A robot vacuum's cleaning head hangs on two plastic pins that lie in open-topped saddles of the chassis. Each saddle needs something to shut its pin in.

Datum: the pin's axis, midway between the saddle's two screw bosses.

- Pin: 5 mm diameter, rocking from 2.5° down to 4.5° up, endlessly repeated, without grease.
- Saddle top and boss tops: one flat face 2.65 mm above the axis.
- Bosses: 13 mm apart, square to the pin, for 2.2 mm thread-forming screws from above.
- The head's arm stands 2.7 mm to one side of the screw line and must swing freely.
- When the robot is lifted, the head tips on its stop and pushes each pin up with 1.5 N. Allow ten times that for knocks.
- Dusty surroundings.
- Two per robot, 200,000 a year.

A flat bar is enough, because the saddle already leaves the pin 0.15 mm of room below the cap. It measures 19 x 4.8 x 2 mm, with two 2.6 mm holes 13 mm apart. Half its width is 2.4 mm, which stays clear of the arm at 2.7.

The knock load of 15 N sits in the middle of the 13 mm span: 15 x 13 / 4 = 49 N mm. The section modulus is 4.8 x 2² / 6 = 3.2 mm³, so the stress is about 15 MPa, low for acetal.

Acetal also slides dry on the plastic pin. At 200,000 a year the bar is injection moulded, parted at its underside. Both ends are alike, so it fits either saddle and either way round.

CAD program (CadQuery, mm):

```python
"""Head pivot cap. Shuts a pin of the cleaning head in its saddle.

The pin lies along x; z = 0 is the cap's underside, 2.65 above the pin's axis.
"""

import cadquery as cq

THIN = 2.0
SCREW_CLEAR = 2.6  # thread-forming screws for plastics
SIDES = (1, -1)  # the screw holes lie at +y and -y
HEAD_SCREW_PITCH = 13

cap = (
    cq.Workplane("XY")
    .rect(4.8, HEAD_SCREW_PITCH + 6)
    .extrude(THIN)
    .edges("|Z")
    .fillet(2)
    .faces(">Z")
    .workplane(origin=(0, 0, THIN))
    .pushPoints([(0, way * HEAD_SCREW_PITCH / 2) for way in SIDES])
    .hole(SCREW_CLEAR)
)

result = cap
```
